An air pressure regulator needs the spindle that takes its knob's turn to the spring nut and gives the lock a grip.

Datum is the inner face of the housing's roof, which is 4.5 mm thick with a 10.3 mm hole. Under it lies a thrust washer, 20 × 10.5 × 2 mm. The nut, M8 left-hand and 10 mm high, with a 12 mm wide 90° countersink in its top, starts at −4.5 and travels 17.5 mm down. It pushes up with 1,208 N. An M4 stop screw enters the lower end by 7 mm.

The knob's square hole, 7.4 narrowing to 7.2 mm, spans +4.5 to +15.7; it lifts 4 mm while driving. A lock plate, +15.8 to +17.8, slides 12 mm. Its 8 mm hole must pass the spindle, its 5.2 mm slot hold it. The 19 mm long room above, up to +23.8, must stop it both ways.

Setting torque: 3 Nm at most. Quantity: 20,000 yearly.

From bottom to top the spindle needs a thread, a thrust collar, a bearing, a drive and a catch. Turned from bar, it would start at the collar's 18 mm and lose most of its metal. At 20,000 a year I cold head it in C10C steel and roll the thread; only the neck is turned and the end tapped.

The threaded shank is 27.5 mm long: 10 mm for the nut and 17.5 mm of travel. The rolled thread may run out over the last 1.9 mm under the collar; the nut's countersink, 2 mm deep at the thread's 8 mm, clears that. The collar, 2.5 mm thick, bears on 168 mm² of washer, so 1,208 N gives 7 MPa.

The 7 mm square, 9.9 mm over its corners, passes the roof's hole. At 3 Nm it sees 3,000 / (0.208 × 7³) = 42 MPa. With the knob lifted, 7 mm of it still drives.

The 4.8 mm neck fits the lock's slot. The 6.8 mm head passes the knob's square and the 8 mm hole, but overlaps the slot by 0.8 mm a side.

The model, in OpenSCAD:

```openscad
// Spindle. z = 0 is the collar's underside, 4.5 mm below the roof's inner face.
// ROOF_Z, the roof's outer face, counts from another level, which cancels out.

$fn = 96;

PLAY = 0.2;  // from the journal's top up to the roof's outer face
POINT = tan(31);  // a drill's cone, height over radius
ROOF_Z = 108;
ROOF_T = 4.5;
WASHER_T = 2;
SPINDLE_D = 8;
COLLAR_D = 18;
COLLAR_T = 2.5;
JOURNAL_D = 10;
SQUARE = 7;
SQUARE_TOP = 20;
NECK_D = 4.8;
NECK_TOP = 23.2;
HEAD_D = 6.8;
HEAD_TOP = 27.5;
NUT_H = 10;
NUT_TRAVEL = 17.5;
SPINDLE_L = NUT_H + NUT_TRAVEL;
COLLAR_Z = ROOF_Z - ROOF_T - WASHER_T - COLLAR_T;
STOP_HOLE_D = 3.3;
STOP_HOLE_DEPTH = 10.5;
STOP_HOLE_TAP = 4;
STOP_HOLE_TAP_DEPTH = 8.5;
journal = ROOF_Z - COLLAR_Z - PLAY;
eps = 0.01;

// Revolves an outline of [r, z] about z.
module turned(outline) {
    rotate_extrude() polygon(outline);
}

// The round steps, from the threaded end up to the head.
module shaft() {
    turned([
        [0, -SPINDLE_L],
        [SPINDLE_D / 2, -SPINDLE_L],
        [SPINDLE_D / 2, 0],
        [COLLAR_D / 2, 0],
        [COLLAR_D / 2, COLLAR_T],
        [JOURNAL_D / 2, COLLAR_T],
        [JOURNAL_D / 2, journal],
        [NECK_D / 2, journal],
        [NECK_D / 2, NECK_TOP],
        [HEAD_D / 2, NECK_TOP],
        [HEAD_D / 2, HEAD_TOP],
        [0, HEAD_TOP]
    ]);
}

// The square drive, rooted in the journal.
module drive() {
    translate([-SQUARE / 2, -SQUARE / 2, COLLAR_T])
        cube([SQUARE, SQUARE, SQUARE_TOP - COLLAR_T]);
}

// A tapped hole with a drill's point, going up from z = 0.
module stop_hole() {
    r = STOP_HOLE_D / 2;
    turned([
        [0, -eps],
        [STOP_HOLE_TAP / 2, -eps],
        [STOP_HOLE_TAP / 2, STOP_HOLE_TAP_DEPTH],
        [r, STOP_HOLE_TAP_DEPTH],
        [r, STOP_HOLE_DEPTH],
        [0, STOP_HOLE_DEPTH + r * POINT]
    ]);
}

difference() {
    union() {
        shaft();
        drive();
    }
    translate([0, 0, -SPINDLE_L]) stop_hole();
}
```
